Last link but one of a small robot arm: it pitches in a fork and carries the flange drive. Datum: where pitch axis (x) and flange axis (z) cross, mm.

- Fork: inner faces at x = ±33, its crotch 70 behind the axis.
- Left: a fixed hollow Ø30 trunnion with a 30 × 42 × 7 bearing. It is put in from outside, through a Ø31 hole in the cheek, once the wrist is screwed to its reducer. Two 3.5 mm leads come through it to the motor.
- Right: the pitch reducer's output, Ø44, ends at x = 30, with six M3 threads on Ø23. 11 N·m average, 23 peak.
- An M6 screw points in from the left cheek, 33 behind the axis, to x = −27. It must stop the pitch just beyond ±120° from straight ahead, where the flange points away from the crotch.
- Flange drive from below: Ø46 spigot, face at z = −60, Ø61 flange, six M3 screws on Ø53. Its motor, 44 across, reaches z = 28.
- Load: 5 kg at the flange, z = −80.
- It must match the painted arm; 10 a year.

The shape follows from two crossing drives: a barrel of R45 round the pitch axis, 63 wide to leave 1.5 mm to each cheek, and a Ø61 nose below it. I cast it in A356 with stock on the end faces, then mill and bore the seats, which are masked for the paint.

The motor sits inside the wrist in a Ø46 bore that ends at z = 30, so the flange stays close to the pitch axis. From the left come a 41.97 bearing seat, then Ø36, then Ø30. This way serves the leads and also the screwdriver: the six M3 screws to the reducer are reached through it, and their heads rest on a 3.5 mm web.

Those screws are the weak spot. At 11 N·m each holds 160 N by friction, but the 23 N·m peak asks 333, about the limit of class 8.8. So they must be of class 12.9, on hardened washers Ø6 that spare the casting, and tightened to 2 N·m: each then clamps with 3.3 kN and, at a friction of 0.15, holds 500 N.

A groove 8 wide and 5 deep runs 240° round the left face. The M6 screw meets its ends about 2° beyond ±120°.

The part in FreeCAD (millimetres):

```python
"""Wrist."""

import math
import FreeCAD as App
import Part
from FreeCAD import Vector

X = Vector(1, 0, 0)
Z = Vector(0, 0, 1)
CLEAR = {3: 3.4, 4: 4.5, 5: 5.5, 6: 6.6, 8: 9, 10: 11}  # ISO 273 medium
LEAD = 0.5
SEAT_FIT = 0.03


def ring(pcd, count):
    angles = [math.radians(360 * k / count) for k in range(count)]
    return [(pcd / 2 * math.cos(a), pcd / 2 * math.sin(a)) for a in angles]


BEARING_W = 7
CHEEK_X = 43
WRIST_R, WRIST_X, NOSE_D, NOSE_Z, WRIST_BORE, TRUNNION_D = 45, 31.5, 61, -60, 46, 30
PITCH_STOP_R, PITCH_GROOVE = 33, (8, 5, 240)  # a screw in the left cheek runs in this groove of the wrist: width, depth, arc
J5_OUT_SCREWS = [Vector(CHEEK_X - 16.5, y, z) for y, z in ring(23, 6)]
J6_SCREWS = [Vector(x, y, NOSE_Z) for x, y in ring(53, 6)]


def drill(body, points, direction, d, depth):
    return body.cut([Part.makeCylinder(d / 2, depth, point, direction) for point in points])


def lead_in(body, point, direction, d):
    return body.cut(Part.makeCone(d / 2 + LEAD, d / 2 - 0.1, LEAD + 0.1, point, direction))


def wrist_body():
    x = WRIST_X + 2.5
    barrel = Part.makeCylinder(WRIST_R, 2 * x, Vector(-x, 0, 0), X)
    barrel = barrel.makeFillet(6, [e for e in barrel.Edges if isinstance(e.Curve, Part.Circle)])
    return barrel.fuse(Part.makeCylinder(NOSE_D / 2, 3 - NOSE_Z, Vector(0, 0, NOSE_Z - 3)))


WRIST_TOP, PITCH_SEAT = 30, 42 - SEAT_FIT

wrist = wrist_body().common(Part.makeBox(2 * WRIST_X, 120, 60 - NOSE_Z, Vector(-WRIST_X, -60, NOSE_Z)))
nose, far, near = Vector(0, 0, NOSE_Z), Vector(-WRIST_X, 0, 0), Vector(WRIST_X, 0, 0)
wrist = drill(wrist, [nose], Z, WRIST_BORE, WRIST_TOP - NOSE_Z)
for d, depth in ((PITCH_SEAT, BEARING_W), (36, WRIST_X), (TRUNNION_D, WRIST_X + CHEEK_X - 16.5)):  # a 6806 bearing; the way to the reducer's output screws
    wrist = drill(wrist, [far], X, d, depth)
wrist = drill(wrist, [near], -X, 44, 1.5)
for point, direction, d in ((nose, Z, WRIST_BORE), (far, X, 42), (near, -X, 44)):
    wrist = lead_in(wrist, point, direction, d)

width, depth, arc = PITCH_GROOVE
low, high = PITCH_STOP_R - width / 2, PITCH_STOP_R + width / 2
section = Part.Face(Part.makePolygon([
    Vector(-WRIST_X, low, 0),
    Vector(-WRIST_X, high, 0),
    Vector(-WRIST_X + depth, high, 0),
    Vector(-WRIST_X + depth, low, 0),
    Vector(-WRIST_X, low, 0),
]))
section.rotate(Vector(0, 0, 0), X, 90 - arc / 2)
wrist = wrist.cut(section.revolve(Vector(0, 0, 0), X, arc))
angles = [math.radians(90 - a) for a in (arc / 2, -arc / 2)]
ends = [Vector(-WRIST_X, PITCH_STOP_R * math.cos(a), PITCH_STOP_R * math.sin(a)) for a in angles]
wrist = drill(wrist, ends, X, width, depth)

wrist = drill(wrist, J5_OUT_SCREWS, X, CLEAR[3], 4)
wrist = drill(wrist, J6_SCREWS, Z, 3, 9)

result = wrist.removeSplitter()
Part.show(result)
```
